The guard covers a robot vacuum's brush roller from below. Origin: floor under the roller's axis, on the robot's middle plane; x forward, y left, mm.

- Roller: radius 21, axis at z 21, from y -88 to 80. Its blades are notched 3.6 wide, down to radius 14.4, at y 18.5 and -33.5.
- It fits against the housing's underside, which is flat at z 5 as far as x 14.9 and rises from there at 35°.
- Housing ledges, 14 long at y ±52: rear at x -36 to -34, top z 13.5; front at x 23 to 25.1, top z 21.
- The belly's opening spans x -40.5 to 28, y ±106; the belly is at z 10.
- The roller's end block, 14 square, ends at y -98. With the robot lifted it hangs on the guard with up to 1 N, and must not slide off.
- A rubber scraper, 1.7 thick and 165 long, sits behind the roller.
- Rides over sills; keeps rug edges out; comes off by hand.

100,000 a year.

Coming off by hand means snaps, so this is one ABS moulding with four hooks. The rear two have sloped barbs and let go when the rear edge is pulled; shallow finger holds mark the place. The front two have flat barbs and unhook afterwards. Windows under the barbs let the mould form them without slides.

The plate is 2 mm thick and lies 3 mm above the floor. Its front rises at 35° to z 11, 1 mm above the belly's underside, so a sill meets a ramp and not an edge. Seven runners, 1.6 wide, stiffen the ramp and take the rubbing. They stand 0.9 mm proud at its foot, square to the ramp; their lower edges rise at 39° and run out into it at z 11. When the brush unit sinks on its pivots, the ramp's front comes down by up to 0.7 mm and is still 0.3 above the belly. Blunt runner ends, 1 mm deep, would then stand 0.7 below it, where a sill can catch them.

The mouth is 28.5 x 171. Two bars, 1.8 wide, cross it in the blades' notches and keep rug edges out of the roller.

The scraper squeezes into a 1.6 slot. One rib stands 0.1 under the roller's end block, and a taller one, with its draft 0.2 to 0.3 beyond the block's end, keeps it from sliding off.

The model, in FreeCAD:

```python
"""Brush guard. Here x = 0 lies 4 mm behind the roller's axis."""

import math
import FreeCAD as App
import Part
from FreeCAD import Vector

THIN = 2  # walls of the smaller mouldings
DRAFT = 0.6  # degrees, on every face deeper than 3 mm
SHUT_OFF = 3.5  # degrees, on edges along which the mould's halves shut on each other
SIDES = (1, -1)  # left, right
RIB = 1.6
ROLLER = (4, 21)
ROLLER_D = 42
BLADE_Y0 = -86.5
BLADE_Y1 = 71.5
ROLLER_MID = (BLADE_Y0 + BLADE_Y1) / 2
BAR_PITCH = 26
BAR_Y = (ROLLER_MID + BAR_PITCH, ROLLER_MID - BAR_PITCH)
BARREL_R = 22
BARREL_Y0 = -95
GUARD_Z, GUARD_TOP, GUARD_BACK, GUARD_Y = 3, 5, -35, 105
MOUTH = (-10.5, 18, -89.5, 81.5)
GUARD_TOE, GUARD_NOSE = (19.5, GUARD_Z), (31, 11)  # its front rises to above the belly, and rides over sills
GUARD_CLIP_Y, GUARD_CATCH_Z, GUARD_FRONT_CATCH_Z = 52, 13.5, 21


def bearing_to(a, b):
    return math.degrees(math.atan2(b[1] - a[1], b[0] - a[0]))


def block(x0, x1, y0, y1, z0, z1, radius=0):
    """A box between these limits; the radius rounds its upright edges."""
    solid = Part.makeBox(x1 - x0, y1 - y0, z1 - z0, Vector(x0, y0, z0))
    if radius:
        upright = [e for e in solid.Edges if abs(e.Vertexes[0].Z - e.Vertexes[1].Z) > 0.1]
        solid = solid.makeFillet(radius, upright)
    return solid


def prism(corners, y0, y1):
    """Corners are (x, z); the outline is extruded from y0 to y1."""
    points = [Vector(x, y0, z) for x, z in corners]
    return Part.Face(Part.makePolygon(points + points[:1])).extrude(Vector(0, y1 - y0, 0))


def tapered(x0, x1, y0, y1, start, end, draft=DRAFT):
    """A rectangle extruded from z = start to z = end; it narrows on the way by the draft."""
    wires = []
    for z in (start, end):
        d = abs(z - start) * math.tan(math.radians(draft))
        points = [
            Vector(x0 + d, y0 + d, z),
            Vector(x1 - d, y0 + d, z),
            Vector(x1 - d, y1 - d, z),
            Vector(x0 + d, y1 - d, z),
        ]
        wires.append(Part.makePolygon(points + points[:1]))
    return Part.makeLoft(wires, True, True)


def hook(root, catch, ramp=0, width=6):
    """A snap arm at x = 0 from z = root; its barb looks to +x and bears at z = catch. With a ramp it lets go to a pull."""
    side = [(-1.6, root), (-0.12, root), (0, catch), (0.6, catch + ramp), (0.6, catch + 0.9), (-0.6, catch + 2.4), (-1.35, catch + 2.4)]
    return prism(side, -width, width).common(tapered(-3, 3, -width / 2, width / 2, root, catch + 3))


def ramp_z(x, above=0):
    """The underside of the guard's ramp, or a face above it."""
    slope = math.radians(bearing_to(GUARD_TOE, GUARD_NOSE))
    return GUARD_Z + (x - GUARD_TOE[0]) * math.tan(slope) + above / math.cos(slope)


def guard_hooks():
    """Place, root, catch and ramp of each; the rear hooks let go to a pull at the rear edge."""
    front = ROLLER[0] + BARREL_R + THIN + 1
    kinds = (GUARD_BACK + 3, 0, GUARD_TOP, GUARD_CATCH_Z, 0.6), (front, 180, ramp_z(front, THIN) - 0.2, GUARD_FRONT_CATCH_Z, 0)
    return [
        (App.Placement(Vector(x, side * GUARD_CLIP_Y, 0), App.Rotation(Vector(0, 0, 1), turn)), root, catch, ramp)
        for x, turn, root, catch, ramp in kinds
        for side in SIDES
    ]


def guard_windows():
    """Under each barb; they widen downward."""
    ahead = block(-0.12, 5, -5, 5, GUARD_Z - 1, ROLLER_D)
    windows = []
    for place, _, catch, _ in guard_hooks():
        window = tapered(-1, 1.4, -2.95, 2.95, catch, GUARD_Z - 1, -SHUT_OFF).common(ahead)
        windows.append(window.transformed(place.toMatrix()))
    return windows


SCRAPER_X = MOUTH[0] - 4

front, knee = GUARD_NOSE[0], GUARD_TOE[0] - THIN * math.tan(math.radians(bearing_to(GUARD_TOE, GUARD_NOSE)) / 2)
guard = prism(
    [(GUARD_BACK, GUARD_Z), GUARD_TOE, GUARD_NOSE, (front, ramp_z(front, THIN)), (knee, GUARD_TOP), (GUARD_BACK, GUARD_TOP)],
    -GUARD_Y,
    GUARD_Y,
)
toe = Vector(GUARD_TOE[0], 0, GUARD_TOE[1])
guard = guard.makeFillet(3, [e for e in guard.Edges if e.CenterOfMass.distanceToPoint(toe) < 0.01])

runners = []
for k in range(-3, 4):  # runners on the ramp, which run out at its nose, so that no sill catches them
    y = ROLLER_MID + k * BAR_PITCH
    runners.append(prism([GUARD_TOE, (GUARD_TOE[0] + 1.6, GUARD_Z), GUARD_NOSE, (GUARD_TOE[0], GUARD_Z + 1)], y - RIB / 2, y + RIB / 2))
guard = guard.multiFuse(runners).removeSplitter()

mouth = block(*MOUTH, GUARD_Z, GUARD_TOP, 2)
for y in BAR_Y:
    mouth = mouth.cut(block(-30, 30, y - 0.9, y + 0.9, GUARD_Z - 1, GUARD_TOP + 1))
guard = guard.cut(mouth)
guard = guard.cut(block(SCRAPER_X - 0.8, SCRAPER_X + 0.8, MOUTH[2] + 2, MOUTH[3] - 4, GUARD_Z, GUARD_TOP))

# the end cap stands on a rib, and another keeps it from sliding off
guard = guard.multiFuse([
    tapered(ROLLER[0] - 6, ROLLER[0] + 6, BARREL_Y0 - 1.9, BARREL_Y0 - 0.3, GUARD_TOP, ROLLER[1] - 7.1),
    tapered(ROLLER[0] - 6, ROLLER[0] + 6, BARREL_Y0 - 5.2, BARREL_Y0 - 3.1, GUARD_TOP, ROLLER[1] + 3),
])

for window in guard_windows():
    guard = guard.cut(window)
guard = guard.multiFuse([hook(root, catch, ramp).transformed(place.toMatrix()) for place, root, catch, ramp in guard_hooks()])

for side in SIDES:  # finger holes
    y = side * GUARD_CLIP_Y
    guard = guard.cut(block(GUARD_BACK + 6, GUARD_BACK + 14, y - 10, y + 10, GUARD_Z, GUARD_Z + 0.6, 1.5))

result = guard.removeSplitter()
Part.show(result)
```
